- Joins the upper and lower skins of a drone's right wing along the leading edge, and keeps that edge in shape when it is gripped.
- Datum: x = 0 on the centreline, right is negative; y = 0 at the trailing edge, forward negative; z = 0 where the skins meet.
- Skins: 0.8 mm polycarbonate, glued on. The leading edge runs along y = -362 + 0.306 |x|; inboard of about x = -50 it curves forward into the nose.
- Ends: the firewall's back corner at about x = -34.5, y = -355.5, with a steel ring behind it out to x = -34; a sensor block at x = -293, its front at y = -266.
- A 1.5 mm rib stands at x = -189, its front end at y = -296. It must be held upright in place while the glue sets.
- Room: near x = -164 a frame leaves 7 mm behind the leading edge, square to it.
- -10 to 40 °C; 200 a year.

The skins need a backing that follows a swept, curved edge from inside, and no two sections are alike. Printed PA12 gives that shape without a tool.

The strip reaches 5 mm back from the leading edge, inside the 7 mm that the frame leaves. It fills the space between the skins, less a glue line, so both lap onto it. Carried on until it met the skins, its top and bottom would run out to feather edges, which don't print. It is therefore cut off at z = -5.2 and 5.7, which leaves lands about 1 mm wide or more.

At x = -189 two prongs, each 1.2 mm thick, stand out behind the strip with a 1.7 mm slot between them. The 1.5 mm rib slides 4 mm into it and stays put while the glue sets. The outer end, at x = -292.9, has its back at y = -267.2, 1.2 mm ahead of the sensor block's front corner. The inner end, at x = -36.1, stands about 2 mm clear of the firewall and the ring. Neither end is glued to these neighbours, and the skins bridge the gaps.

The part in build123d (millimetres):

```python
"""Right nose strip."""

import functools
import math
from bisect import bisect
from build123d import *

TIP, NOSE = 403, -374
ROOT_CHORD, SWEEP = 362, 17
SKIN = 0.8
BOND = 0.1
EDGE, TOP_RAMP, BELLY_RAMP = 0.6, 0.09, 0.15  # trailing edge: half thickness and slopes
CROWN = 0.094  # upper surface over chord
LIP, LIP_RADIUS = 33, 6  # length and radius of the leading edge's underside
NOSE_BLEND = 280
TIP_ROWS = [(0, 0), (345, 0), (370, 1), (381, 4), (389.5, 10), (394, 20), (397, 38), (400, 66), (403, 94), (404, 103), (406, 118), (412, 140)]  # x, chord lost
TIP_THINNING = [(0, 1), (365, 1), (385, 0.97), (397, 0.85), (403, 0.82), (413, 0.9)]  # x, share of the crown
BELLY_ROWS = [(0, 10), (300, 10), (370, 7.5), (403, 4.5), (413, 4)]  # x, depth
PROFILE = [(0, 0), (0.025, 0.35), (0.05, 0.49), (0.1, 0.68), (0.2, 0.9), (0.3, 0.98), (0.4, 0.95), (0.5, 0.82), (0.6, 0.62), (0.7, 0.39), (0.78, 0.23),
           (0.82, 0.18)]  # share of chord, of crown
HUMP_SPAN = [(0, 10), (80, 10), (140, 8), (250, 0), (413, 0)]  # extra depth over battery and camera
HUMP_CHORD = [(0, 0), (0.03, 0), (0.15, 1), (0.3, 1), (0.75, 0), (1, 0)]
NOSE_ROWS = [(-396, 0), (-386, 20), (NOSE, 25), (-355, 26), (-345, 26)]  # y, radius
CHIN_ROWS = [(-330, 24), (-310, 20), (-285, 15), (-250, -4), (-215, -20), (0, -55)]
SPINE_ROWS = [(-330, 30), (-310, 35), (-285, 36), (-250, 26), (-215, -20), (0, -55)]
NOSE_FLARE = [(-400, 1), (-376, 1), (-364, 0.9), (-350, 0.66), (-320, 0.4), (-290, 0.29), (-200, 0.25), (0, 0.25)]  # y, height over width
STATIONS = [0, 6, 12, 17, 21, 24, 27, 30, 34, 39, 45, 52, 60, 70, 82, 96, 112, 130, 150, 172, 196, 222, 248, 273, 296, 316, 333, 347, 359, 369, 377,
            383, 388, 392, 395, 397.5, 399.5, 401, 402.2, 403.2, 404.3, 405.6, 407.5, 410, 413]
MID_RIB = 189
OUTER_RIB = 308
RIB_T = 1.5
NOSE_STRIP, STRIP_ROOT = 5, 36  # depth and start of the strip that both skins lap onto at the leading edge
STRIP_Z = (-5.2, 5.7)  # it ends in lands 1 mm wide or more, short of where it would run out against the skins
PROBE_X, PROBE_SEAT = -301, -266
STATIC_X = PROBE_X + 4.5
PROBE_BLOCK = ((-OUTER_RIB + RIB_T / 2 + BOND, STATIC_X + 3.5), (PROBE_SEAT, PROBE_SEAT + 13))


def curve(rows):
    """A smooth curve through the rows that never overshoots them."""
    xs, ys = zip(*rows)
    rates = [(d - c) / (b - a) for a, b, c, d in zip(xs, xs[1:], ys, ys[1:])]
    slopes = [rates[0], *(2 * p * q / (p + q) if p * q > 0 else 0 for p, q in zip(rates, rates[1:])), rates[-1]]

    def value(x):
        if not xs[0] < x < xs[-1]:
            k = 0 if x <= xs[0] else -1
            return ys[k] + slopes[k] * (x - xs[k])
        k = bisect(xs, x) - 1
        h = xs[k + 1] - xs[k]
        t = (x - xs[k]) / h
        return (1 + 2 * t) * (1 - t) ** 2 * ys[k] + t * (1 - t) ** 2 * h * slopes[k] + t * t * (3 - 2 * t) * ys[k + 1] + t * t * (t - 1) * h * slopes[k + 1]

    return value


def blend(a, b, reach):
    """The larger of two values, with a fillet where they cross."""
    return max(a, b) + max(reach - abs(a - b), 0) ** 3 / (6 * reach * reach)


tip_loss, tip_thinning, belly_depth, hump_span, hump_chord, nose_flare = map(curve, (TIP_ROWS, TIP_THINNING, BELLY_ROWS, HUMP_SPAN, HUMP_CHORD, NOSE_FLARE))
profile = curve([(math.sqrt(u), v) for u, v in PROFILE + [(u, (1 - u) * TOP_RAMP / CROWN) for u in (0.85, 0.9, 0.95, 1)]])
nose_square = {side: curve([(y, r * abs(r)) for y, r in NOSE_ROWS + rows]) for side, rows in ((1, SPINE_ROWS), (-1, CHIN_ROWS))}


def chord(x):
    return ROOT_CHORD - math.hypot(x, 8 * max(1 - abs(x) / 40, 0) ** 2) * math.tan(math.radians(SWEEP)) - tip_loss(abs(x))


def height_squared(x, y, side):
    """Aerofoil and nose blended into one surface; negative ahead of the leading edge."""
    c = chord(x)
    s = y + c
    if s <= 0:
        foil = 2 * LIP_RADIUS * s
    elif side > 0:
        thinning = 1 - (1 - tip_thinning(abs(x))) * min(max((-y - 40) / 60, 0), 1)
        foil = (thinning * CROWN * c * profile(math.sqrt(s / c)) + hump_span(abs(x)) * hump_chord(s / c) + EDGE * min(s / c / 0.8, 1)) ** 2
    else:
        foil = blend(-belly_depth(abs(x)), BELLY_RAMP * y - EDGE, 4) ** 2 * (1 - max(1 - s / LIP, 0) ** 4)
    return blend(foil, nose_square[side](y) - (x * nose_flare(y)) ** 2, NOSE_BLEND)


def height(x, y, side):
    """From the chord plane to the upper (1) or lower (-1) surface."""
    if y > -5:
        return EDGE - y * (TOP_RAMP if side > 0 else BELLY_RAMP)
    return math.sqrt(max(height_squared(x, y, side), 0))


@functools.cache
def leading_edge(x):
    ahead, behind = -400, -60
    while behind - ahead > 1e-9:
        y = (ahead + behind) / 2
        ahead, behind = (ahead, y) if height_squared(x, y, -1) > 0 else (y, behind)
    return behind


def surface_point(x, t, side, depth, end):
    """The point at t (0 to 1) from the leading edge to y = end, so deep under the surface."""
    def outside(x, t):
        y = leading_edge(x) + (end - leading_edge(x)) * t * t * (3 - t) / 2
        return Vector(x, y, side * height(x, y, side) if t > 0 else 0)

    if not depth:
        return outside(x, t)
    across = outside(x + 0.02, t) - outside(x - 0.02, t)
    along = outside(x, t + 0.002) - outside(x, t - 0.002) if t else Vector(0, 0, side)
    return outside(x, t) - across.cross(along).normalized() * depth * side


def foil_edge(x, side, depth, end, count=36):
    points = [surface_point(x, k / count, side, depth, end) for k in range(count + 1)]
    if abs(x) == STATIONS[-1]:
        points = [Vector(x, p.Y, p.Z) for p in points]
    return Edge.make_spline(points, parameters=[k / count for k in range(count + 1)])


def lines(*points):
    return [Edge.make_line(a, b) for a, b in zip(points, points[1:])]


SPAN = [-x for x in STATIONS[:0:-1]] + STATIONS


@functools.cache
def room():
    """All that is inside the wing, less a glue line."""
    sections = []
    for x in SPAN:
        top, bottom = (foil_edge(x, side, SKIN + 0.7 * BOND, -10) for side in (1, -1))
        sections.append(Wire([top, *lines(top @ 1, bottom @ 1), bottom]))
    return Solid.make_loft(sections)


KEEP = Mode.INTERSECT


def block(xs, ys, zs, mode=Mode.ADD):
    with Locations((sum(xs) / 2, sum(ys) / 2, sum(zs) / 2)):
        Box(*(abs(b - a) for a, b in (xs, ys, zs)), mode=mode)


def slab(sketch, zs, mode=Mode.ADD):
    extrude(Pos(0, 0, zs[0]) * sketch, amount=zs[1] - zs[0], dir=(0, 0, 1), mode=mode)


def outline(corners, radius=0, grow=0):
    """A polygon with rounded corners, grown or shrunk all round."""
    with BuildSketch() as sketch:
        Polygon(*corners, align=None)
        if grow:
            offset(amount=grow, kind=Kind.INTERSECTION)
        if radius:
            fillet(sketch.vertices(), max(radius + grow, 0.5))
    return sketch.sketch


def corners(xs, ys):
    return [(xs[0], ys[0]), (xs[1], ys[0]), (xs[1], ys[1]), (xs[0], ys[1])]


def behind_nose(x, depth):
    """So far inside the leading edge, square to it."""
    slope = (leading_edge(x + 0.05) - leading_edge(x - 0.05)) / 0.1
    step = depth / math.hypot(1, slope)
    return x - slope * step, leading_edge(x) + step


def nose_band(stations, start, end):
    """The plan of a strip inside the leading edge, from x = start to x = end."""
    back = [behind_nose(x, NOSE_STRIP) for x in stations]
    return outline([(0, NOSE), (TIP + 5, NOSE), (TIP + 5, back[-1][1]), *back[::-1]]) & outline(corners((start, end), (NOSE, 0)))


def nose_strip(end):
    with BuildPart() as strip:
        slab(nose_band((30, 39, 52, 70, 340), STRIP_ROOT + BOND, end), STRIP_Z)
        for side in (1, -1):  # a fork places the mid rib
            x = MID_RIB + side * (RIB_T / 2 + BOND)
            block((x, x + side * 1.2), (3 - chord(MID_RIB), 12 - chord(MID_RIB)), (-3, 3))
        add(room(), mode=KEEP)
    return strip.part


part = nose_strip(-PROBE_BLOCK[0][1] - BOND)

with BuildPart() as other:
    add(part)
    mirror(about=Plane.YZ, mode=Mode.REPLACE)

result = other.part
```
